- Job: carries a stunt scooter's front wheel and turns without limit in the head tube. Heights run along the steering axis from the head tube's lower face.
- Lower bearing: inner ring 30.15 mm bore with a 2 mm, 45 degree chamfer, lower face at +0.5. Upper bearing centred at +96.
- Steerer 28.45 to 28.60 mm. The bar's tube slides over it from +108 up. A nut fills +170 to +184; leave 2 to 5 mm below it.
- An M6 x 180 bolt, head 10 mm across, enters from below and ends level with the nut's top.
- Wheel 110 x 24 mm, centred at -69 and 10 mm ahead of the axis, on an M8 x 50 axle. Two side spacers, each 1.5 mm thick, have 10.04 mm spigots 3 mm long.
- The crown must turn within a 32 mm radius.
- Loads: 300 N fore and aft at +625; 1,000 N through the wheel, plus landings.
- Outdoors; 10,000 a year.

Steerer, crown and legs are one 6061-T6 forging, so no weld lies where bending is high. The fits are machined afterwards, and 3 degrees of draft lets the forging leave its dies.

At the upper bearing the bar's load gives 300 x 529 = 159 N m. A 28.55 mm steerer with a 19 mm bore has 1,836 mm³, so it bears 86 MPa against about 240 MPa. It ends at +166, 4 mm below the nut. The bore stops low in the steerer and leaves solid metal for the bolt's seat at +4, from which 180 mm reaches +184. A 45 degree cone turned on the crown enters the lower bearing, so no separate race is needed.

The legs stand 27.2 mm apart: wheel, two spacers and 0.2 mm for fitting. The arch clears the tyre's top by 4.5 mm. Both 10 mm spacer seats are reamed from one side, which keeps them in line. Windows take metal out of the legs.

The model, in FreeCAD:

```python
"""Fork."""

import FreeCAD as App
import Part
from FreeCAD import Vector
from math import acos, atan2, cos, degrees, dist, radians, sin, tan

fork_offset = 10
fork_length = 69
axle_hole = 8.2
bush_d = 10
bush_l = 3
forge_draft = 3
cup_z = 0.5
cartridge_bore = 30.15
cartridge_cone = 2
steerer_d, steerer_top, steerer_bore, steerer_floor = 28.55, 166, 19, 24  # 1 1/8 inch steerer, two diameters deep in the stem
bolt_seat = 4
bolt_seat_d = 11
crown_z, crown_r, shoulder_z, shoulder_r = -1, 22, -17, 28
crown_x, leg_x, leg_y, leg_gap, eye_r, leg_edge = 19, 21, 19.5, 27.2, 10, 1.5
arch_z = -9.5
fork_window = [(-10, -14), (6.5, -57), (11.5, -57), (12.5, -14)]
fork_notch = [(-9.5, -17.5), (12, -17.5), (1, -3.5)]
window_r, notch_w, notch_floor, groove_floor = 2.25, 6, 15.5, 18
clear_m6 = 6.6
bush_floor = leg_gap / 2 + bush_l + 1


def polar(r, angle, at=(0, 0)):
    return at[0] + r * cos(radians(angle)), at[1] + r * sin(radians(angle))


def tangent_from(point, centre, r, side):
    """Where a line from a point touches a circle, anticlockwise (1) or clockwise (-1) of it."""
    return polar(r, degrees(atan2(point[1] - centre[1], point[0] - centre[0]) + side * acos(r / dist(point, centre))), centre)


def drill_point(d):
    return d / 2 / tan(radians(118 / 2))


def turned(profile):
    """A body of revolution about Z from (radius, z) corners."""
    points = [Vector(r, 0, z) for r, z in profile]
    face = Part.Face(Part.makePolygon(points + points[:1]))
    return face.revolve(Vector(0, 0, 0), Vector(0, 0, 1), 360)


def rounded(outline, r, y, width):
    """A prism along Y from (x, z) corners, rounded at each of them."""
    points = [Vector(x, y, z) for x, z in outline]
    prism = Part.Face(Part.makePolygon(points + points[:1])).extrude(Vector(0, width, 0))
    return prism.makeFillet(r, [e for e in prism.Edges if abs(e.tangentAt(e.FirstParameter).y) > 0.5])


def eye_tangent(side):
    """Where the rear (-1) or front (1) edge of a leg runs into its eye."""
    return tangent_from((side * leg_x, shoulder_z), (fork_offset, -fork_length), eye_r, -side)


def forged_half():
    """One leg with its half of the crown, drafted from the parting plane at y = 0."""
    inset = leg_y * tan(radians(forge_draft))
    eye = Vector(fork_offset, 0, -fork_length)

    def draft(point, centre):
        """From a point on the parting plane to the outer face, leaning towards the centre of its arc."""
        return (centre - point) * (inset / eye_r) - Vector(0, leg_y, 0)

    def drafted_arc(start, end, centre, axis):
        line = Part.makeLine(start, start + draft(start, centre))
        return line.revolve(centre, axis, degrees((start - centre).getAngle(end - centre)))

    faces, crown_ends, eye_ends = [], [], []
    for side in (-1, 1):
        x, z = eye_tangent(side)
        eye_end = Vector(x, 0, z)
        crown_end = Vector(side * crown_x, 0, crown_z + 5)
        corner = Vector(side * leg_x, 0, shoulder_z)
        up = (crown_end - corner).normalize()
        down = (eye_end - corner).normalize()
        half = up.getAngle(down) / 2
        centre = corner + (up + down).normalize() * (eye_r / sin(half))
        upper = corner + up * (eye_r / tan(half))
        lower = corner + down * (eye_r / tan(half))
        faces += [
            Part.makeLine(crown_end, upper).extrude(draft(upper, centre)),
            drafted_arc(upper, lower, centre, Vector(0, side, 0)),
            Part.makeLine(lower, eye_end).extrude(draft(lower, centre)),
        ]
        crown_ends.append((crown_end, crown_end + draft(upper, centre)))
        eye_ends.append(eye_end)

    faces.append(drafted_arc(eye_ends[1], eye_ends[0], eye, Vector(0, 1, 0)))
    rear, front = crown_ends
    faces.append(Part.Face(Part.makePolygon([rear[0], front[0], front[1], rear[1], rear[0]])))

    caps = []
    for y in (0, -leg_y):
        edges = [e for f in faces for e in f.Edges if abs(e.CenterOfMass.y - y) < 1e-5]
        caps.append(Part.Face(Part.Wire(Part.sortEdges(edges)[0])))

    skin = Part.makeCompound(faces + caps)
    skin.sewShape()
    return Part.makeSolid(skin.Shells[0])


def fork_legs():
    """Crown and legs as forged, with stock on top."""
    top, low = crown_z + 1, -fork_length - 2 * eye_r
    crown = turned([(0, top + 2), (crown_r, top), (shoulder_r, shoulder_z), (shoulder_r + 4, shoulder_z - 12), (shoulder_r + 4, low), (0, low)])
    leg = forged_half()
    outer_edges = [e for e in leg.Edges if abs(e.CenterOfMass.y + leg_y) < 1e-5 and e.CenterOfMass.z < top]
    leg = leg.makeFillet(leg_edge, outer_edges)
    return leg.fuse(leg.mirror(Vector(0, 0, 0), Vector(0, 1, 0))).common(crown)


def steerer_profile():
    """Crown race cone and steerer, from the crown's top upward"""
    r = cartridge_bore / 2
    return [(r + cartridge_cone + 0.5, crown_z), (r + cartridge_cone + 0.5, cup_z - 0.5), (steerer_d / 2, cup_z + cartridge_cone + r - steerer_d / 2),
            (steerer_d / 2, steerer_top - 1), (steerer_d / 2 - 1, steerer_top)]


legs, steerer = fork_legs(), turned([(0, crown_z), *steerer_profile(), (0, steerer_top)])
window = rounded(fork_window, window_r, -leg_y, 2 * leg_y)
notch = rounded(fork_notch, window_r, 0, leg_y - notch_floor)
bore = turned([(0, steerer_floor - drill_point(steerer_bore)), (steerer_bore / 2, steerer_floor), (steerer_bore / 2, steerer_top), (0, steerer_top)])

stock = Part.makeBox(4 * leg_x, 4 * leg_x, leg_x, Vector(-2 * leg_x, -2 * leg_x, crown_z))
fork = legs.cut(stock).cut(window)
for y in (-leg_y, notch_floor):  # the window runs on up the crown
    fork = fork.cut(notch.translated(Vector(0, y, 0)))
groove_depth = leg_y - groove_floor
for y in (leg_y, -leg_y):
    groove = Part.makeBox(
        notch_w, 2 * groove_depth, -2 * fork_window[0][1],
        Vector(fork_notch[-1][0] - notch_w / 2, y - groove_depth, fork_window[0][1]),
    )
    fork = fork.cut(groove)
fork = fork.fuse(steerer)

slot_r, slot_low = leg_gap / 2, arch_z - 2 * fork_length
slot_points = [
    Vector(-shoulder_r, -slot_r, arch_z - slot_r),
    Vector(-shoulder_r, -slot_r, slot_low),
    Vector(-shoulder_r, slot_r, slot_low),
    Vector(-shoulder_r, slot_r, arch_z - slot_r),
]
arch = Part.Arc(slot_points[-1], Vector(-shoulder_r, 0, arch_z), slot_points[0]).toShape()
slot_sides = [Part.makeLine(a, b) for a, b in zip(slot_points, slot_points[1:])]
wheel_slot = Part.Face(Part.Wire(slot_sides + [arch])).extrude(Vector(2 * shoulder_r, 0, 0))
fork = fork.cut(wheel_slot)

# seats of both spacers, reamed in line
axle = Vector(fork_offset, -leg_y, -fork_length)
fork = fork.cut(Part.makeCylinder(bush_d / 2, leg_y + bush_floor, axle, Vector(0, 1, 0)))
fork = fork.cut(Part.makeCylinder(axle_hole / 2, 2 * leg_y, axle, Vector(0, 1, 0)))
fork = fork.cut(bore)

# the compression bolt's seat in the crown
fork = fork.cut(Part.makeCylinder(bolt_seat_d / 2, leg_gap, Vector(0, 0, bolt_seat - leg_gap)))
fork = fork.cut(Part.makeCylinder(clear_m6 / 2, steerer_floor, Vector(0, 0, bolt_seat)))

result = fork.removeSplitter()
Part.show(result)
```
